We need the plate that closes the sloping underside of a rover's hull, at nose and tail alike. It lies at 54 degrees to the horizontal, between end wall, floor and two side plates, all of 5 mm aluminium 5052. The joints must keep water out to IP67.

Measure from the middle of the end wall's lower edge, across and down the slope. That edge runs straight to 102 mm on either side, then falls to 25.3 mm down the slope where it meets the side plates. Their inner faces are 197.5 mm from the middle. The floor's edge is 82.6 mm down.

The loaded rover weighs 165 kg and may ground here with half its weight, about 800 N on a stone. Expect mud and gravel. We build 120 a year.

The plate has to weld watertight to four 5052 neighbours, so it is 5052-H32 too, cut flat by laser. It is 395 mm wide and fills the space between the side plates. Its upper corners are cut away along the falling edge of the end wall, and 0.1 mm is left at the straight seams above and below.

Fifteen grooves, 12 mm wide and 2.5 mm deep, are milled down the outer face at 24 mm pitch. The sheet is 8 mm, so 5.5 mm remains under them, still more than the neighbours' 5 mm.

If 800 N lands in the middle of the 82 mm slope and a strip 100 mm wide carries it, the stress is 800 × 82 / 4 over 504 mm³, or 33 MPa. That is low enough even for metal softened by welding. The grooves stop 23.5 mm short of the side plates, which leaves full thickness at those seams.

The model, in FreeCAD:

```python
"""Chin plate."""

import math
import FreeCAD as App
import Part
from FreeCAD import Vector

HULL_W, PLATE = 405, 5
FLOOR_Z, FLOOR_L = 126, 635
END_X = 370  # outer face of the end walls
WING_Y, WING_ANGLE = 102, math.radians(9)  # the end walls sweep back from here
CHIN_Z, CHIN_ANGLE, CHIN_T = 195, math.radians(54), 8
GROOVES, GROOVE_PITCH, GROOVE_W, GROOVE_DEEP = 15, 24, 12, 2.5
WELD_GAP = 0.1
INNER_Y = HULL_W / 2 - PLATE
FLOOR_TOP = FLOOR_Z + PLATE
WING_START = WING_Y + 2 * PLATE * math.sin(WING_ANGLE)
WING_L = (INNER_Y - WING_START) / math.cos(WING_ANGLE)
WING_BACK = WING_L * math.sin(WING_ANGLE)
CHIN_L = (END_X - FLOOR_L / 2) * math.cos(CHIN_ANGLE) + (CHIN_Z - FLOOR_TOP) * math.sin(CHIN_ANGLE) - WELD_GAP


def both_sides(corners):
    return corners + [(-x, y) for x, y in corners[::-1]]


CHIN_OUTLINE = both_sides([(WING_Y + 0.8, WELD_GAP), (INNER_Y, (WING_BACK + 0.2) / math.cos(CHIN_ANGLE) + WELD_GAP), (INNER_Y, CHIN_L)])
GROOVES_X = [(k - GROOVES // 2) * GROOVE_PITCH for k in range(GROOVES)]


def make_chin_plate():
    points = [Vector(x, y, 0) for x, y in CHIN_OUTLINE]
    chin = Part.Face(Part.makePolygon(points + points[:1])).extrude(Vector(0, 0, CHIN_T))
    for x in GROOVES_X:
        corner = Vector(x - GROOVE_W / 2, -1, CHIN_T - GROOVE_DEEP)
        chin = chin.cut(Part.makeBox(GROOVE_W, CHIN_L + 2, GROOVE_DEEP, corner))
    return chin.removeSplitter()


result = make_chin_plate()
Part.show(result)
```
